Please design the door skin for a robot's electrical cabinet. It carries the operating panel.

Datum is the middle of the doorway, u to the right and v up as you face it. The doorway is 532 x 895 mm, in a cabinet 608 wide; 968 of height is free. The hinges hold the door's rear plane 4 in front of the panel. Their two mounting bars, 25 wide, 100 long and 25 deep from that plane, are glued inside at u -256, around v -288 and 332. A foam strip, 6 thick, lies on the panel under the right edge and should be squeezed by about a quarter.

Openings:
- pendant recess, 304 x 290, corners R25, at (0, 255.5), with a 14 mm flange glued behind
- snap-in latch, 32 x 110, at (240, -17.5)
- three 22.3 mm buttons at v 54.5, u -92, 0 and 92

The recess carries a 1.7 kg pendant. Indoor sites, knocks; 60 a year.

What decides this part is its size against sixty a year: a mould nearly a metre tall would never pay back. It is one 3 mm ABS sheet, thermoformed over a male tool and then routed.

The skin is 608 x 967, so it laps the doorway by at least 36 mm all round. It is 28 deep, which puts its inside face on the 25 mm hinge bars. A flat sheet would flap; the short skirt and the broad bevel, 27 mm wide, turn it into a stiff tray and release easily from the tool. The bevel stops there because the hinge bars reach to 268.5 from the middle and need flat face to be glued to. Inside edges at the face are rounded to 3, which keeps the sheet from thinning.

The rear edge is trimmed 0.3 back. That leaves 4.3 mm to the panel and squeezes the foam by 28%. All five openings are routed in the same clamping, so they stay true to each other.

The model, in build123d:

```python
"""Door."""

import math
from build123d import *

X, Y, Z = Vector(1, 0, 0), Vector(0, 1, 0), Vector(0, 0, 1)
CUT = Mode.SUBTRACT
FORMED_T = 3
SHUT_GAP = 0.3
CABINET_Y = 304
CABINET_R = 45
DOOR_DEPTH = 28
DOOR_SKIRT = 11
DOOR_BEVEL = 27
DOOR_Z = (724, 1691)
DOOR_MID, DOOR_H = sum(DOOR_Z) / 2, DOOR_Z[1] - DOOR_Z[0]
TUB_W = 304
TUB_H = 290
TUB_R = 25
TUB_V = 1463 - DOOR_MID
BUTTON_V, BUTTON_U, PANEL_HOLE, LATCH_U, LATCH_V, LATCH_SIZE = 1262 - DOOR_MID, 92, 22.3, 240, 1190 - DOOR_MID, (40, 118)


def outline(points):
    """A face through (u, v) corners; a third number rounds the corner, or chamfers it if negative."""
    points = [p for k, p in enumerate(points) if p[:2] != points[k - 1][:2]]
    corners, runs = [Vector(p[0], p[1]) for p in points], []
    for k, (p, here) in enumerate(zip(points, corners)):
        back, on = (corners[k - 1] - here).normalized(), (corners[(k + 1) % len(points)] - here).normalized()
        r, half = (p[2] if len(p) > 2 else 0), math.radians(back.get_angle(on)) / 2
        leg = r / math.tan(half) if r > 0 else -r
        crown = [here + (back + on).normalized() * (r / math.sin(half) - r)] if r > 0 else []
        runs.append([here + back * leg, *crown, here + on * leg] if r else [here])
    edges = []
    for run, following in zip(runs, runs[1:] + runs[:1]):
        if len(run) > 1:
            edges.append(Edge.make_three_point_arc(*run) if len(run) == 3 else Edge.make_line(*run))
        if (following[0] - run[-1]).length > 1e-6:
            edges.append(Edge.make_line(run[-1], following[0]))
    return Face(Wire(edges))


def rect(u0, u1, v0, v1, r=0):
    return outline([(u0, v0, r), (u1, v0, r), (u1, v1, r), (u0, v1, r)])


def centred(w, h, r=0, u=0, v=0):
    return rect(u - w / 2, u + w / 2, v - h / 2, v + h / 2, r)


def disc(d, u=0, v=0):
    return Face(Wire.make_circle(d / 2, Plane((u, v, 0))))


def pad(sketch, axis, start, end, mode=Mode.ADD):
    """Extrudes faces along X (drawn in y, z), Y (drawn in x, z) or Z (drawn in x, y)."""
    plane = Plane.YZ if axis == X else Plane.XZ if axis == Y else Plane.XY
    plane = Plane(axis * min(start, end), plane.x_dir, plane.z_dir)
    extrude([plane * face for face in (sketch if isinstance(sketch, list) else [sketch])], abs(end - start), dir=axis, mode=mode)


def room(sections, plane=Plane.XY):
    """The inside of a thermoformed cover, which is the shape of its tool: a ruled loft through (height, face) sections."""
    return Solid.make_loft([(plane.offset(z) * face).outer_wire() for z, face in sections], ruled=True)


def formed(inside):
    """The sheet that lies over that tool."""
    add(inside.offset_3d(None, FORMED_T))
    add(inside, mode=CUT)


def door_room():
    face = DOOR_DEPTH - FORMED_T
    section = lambda inset, r: centred(2 * (CABINET_Y - inset), DOOR_H - 2 * inset, r)
    inside = room([(-10, section(FORMED_T - 0.3, CABINET_R - FORMED_T + 0.3)), (DOOR_SKIRT - 2, section(FORMED_T + 0.3, CABINET_R - FORMED_T - 0.3)),
        (face, section(DOOR_BEVEL + FORMED_T, CABINET_R - DOOR_BEVEL - FORMED_T))])
    return inside.fillet(FORMED_T, inside.edges().filter_by(Plane.XY).filter_by_position(Axis.Z, 0, DOOR_DEPTH))


def door_windows():
    return [centred(TUB_W, TUB_H, TUB_R, 0, TUB_V), centred(LATCH_SIZE[0] - 8, LATCH_SIZE[1] - 8, 5, LATCH_U, LATCH_V),
        *[disc(PANEL_HOLE, k * BUTTON_U, BUTTON_V) for k in (-1, 0, 1)]]


with BuildPart() as door:
    formed(door_room())
    pad(centred(800, 1200), Z, -20, SHUT_GAP, CUT)
    pad(door_windows(), Z, DOOR_DEPTH - FORMED_T, DOOR_DEPTH, CUT)

result = door.part
```
